Here's a fixed axle for the spinning weapon of a 200 g robot, ten a year. All positions are in mm from its right end.

The ends rest in two slots 6.2 wide, 0 to 4 and 68 to 72, whose end walls are 72 apart. The slots' floors are arcs, 6.2 in diameter on the right and 8.23 on the left. An M3 screw comes in through each end wall and reaches 6 deep; together they should tie the walls to the axle.

Two bearings of 6 bore sit at 5.5 to 10.5 and 48 to 53. The left one needs a stop on its left side that touches only the inner ring, which is 8.2 across. A motor stator with a bore of 8 sits at 55.5 to 61.5 and reacts with 0.027 N m, so the axle must not turn.

A hit loads the right and left bearings with 239 and 61 N, or with 115 and 185 N. We have at most 6 g to spare on the whole robot.

The second load case governs: 142 N at the left end, 19.5 mm from the left bearing's centre. On a 6 mm section drilled 2.5 mm, that is 142 × 19.5 / 20.6 = 135 MPa. Aluminium 7075-T6 carries this easily and the axle weighs 6 g. In steel it would weigh 17 g, which the robot can't afford.

The journal is turned to 5.98 mm, a sliding fit in the bearings. At 53 mm it steps up to 8.03 mm. That step stops the left bearing, and the larger diameter is a press fit for the stator, which is pushed on from the right against a 9.5 mm collar.

Two flats, 6 mm apart, are milled on the left end and keep the axle from turning in its slot. Both ends are tapped M3, 7.5 mm deep, and drilled on to 28 mm to save weight.

The model, in CadQuery:

```python
"""Drum axle. Carries both bearings and the stator, and ties the walls at its ends together"""

import math
import cadquery as cq

LEAD_IN = 0.3
SIDES = (1, -1)
GAP_HALF = 32  # half the drum's room between the slots
SLOT_DEPTH = 4
DRUM_L = 57
DRUM_X = -30.5
BEARING_BORE = 6
TUBE_L = 47.5
ROTOR_L = 8
STATOR_L = 6
STATOR_BORE = 8
MOTOR_X = DRUM_X + DRUM_L - ROTOR_L / 2
AXLE_HALF = GAP_HALF + SLOT_DEPTH
AXLE_L = 2 * AXLE_HALF
AXLE_PLAY, STATOR_PRESS = 0.02, 0.03
AXLE_SHOULDER = AXLE_HALF + DRUM_X + TUBE_L  # meets the left bearing's inner ring only
COLLAR_AT, COLLAR_D, COLLAR_L = AXLE_HALF + MOTOR_X + STATOR_L / 2, 9.5, 1
FLATS_L = SLOT_DEPTH + 0.5  # two flats in the left slot take the stator's torque
AXLE_THREAD, AXLE_DRILL, THREAD_DEPTH, DRILL_DEPTH = 3, 2.5, 7.5, 28  # drilled deep for lightness

journal, thick = (BEARING_BORE - AXLE_PLAY) / 2, (STATOR_BORE + STATOR_PRESS) / 2

seat = (
    cq.Workplane("XY", origin=(0, 0, AXLE_SHOULDER))
    .circle(thick)
    .extrude(AXLE_L - AXLE_SHOULDER)
    .edges("%CIRCLE")
    .chamfer(LEAD_IN)
)
collar = cq.Workplane("XY", origin=(0, 0, COLLAR_AT)).circle(COLLAR_D / 2).extrude(COLLAR_L)
flats = (
    cq.Workplane("XY", origin=(0, 0, AXLE_L - FLATS_L))
    .pushPoints([(way * (BEARING_BORE / 2 + COLLAR_D) / 2, 0) for way in SIDES])
    .rect(COLLAR_D - BEARING_BORE / 2, 2 * COLLAR_D)
    .extrude(FLATS_L)
)
bore = (
    cq.Workplane("XZ")
    .polyline([
        (0, 0),
        (AXLE_THREAD / 2, 0),
        (AXLE_THREAD / 2, THREAD_DEPTH),
        (AXLE_DRILL / 2, THREAD_DEPTH),
        (AXLE_DRILL / 2, DRILL_DEPTH),
        (0, DRILL_DEPTH + AXLE_DRILL / 2 / math.tan(math.radians(59))),
    ])
    .close()
    .revolve(360, (0, 0), (0, 1))
)

axle = (
    cq.Workplane("XY")
    .circle(journal)
    .extrude(AXLE_SHOULDER)
    .faces("<Z")
    .edges()
    .chamfer(LEAD_IN)
    .union(seat)
    .union(collar)
    .cut(flats)
    .cut(bore)
    .cut(bore.mirror("XY", (0, 0, AXLE_HALF)))
)

result = axle
```
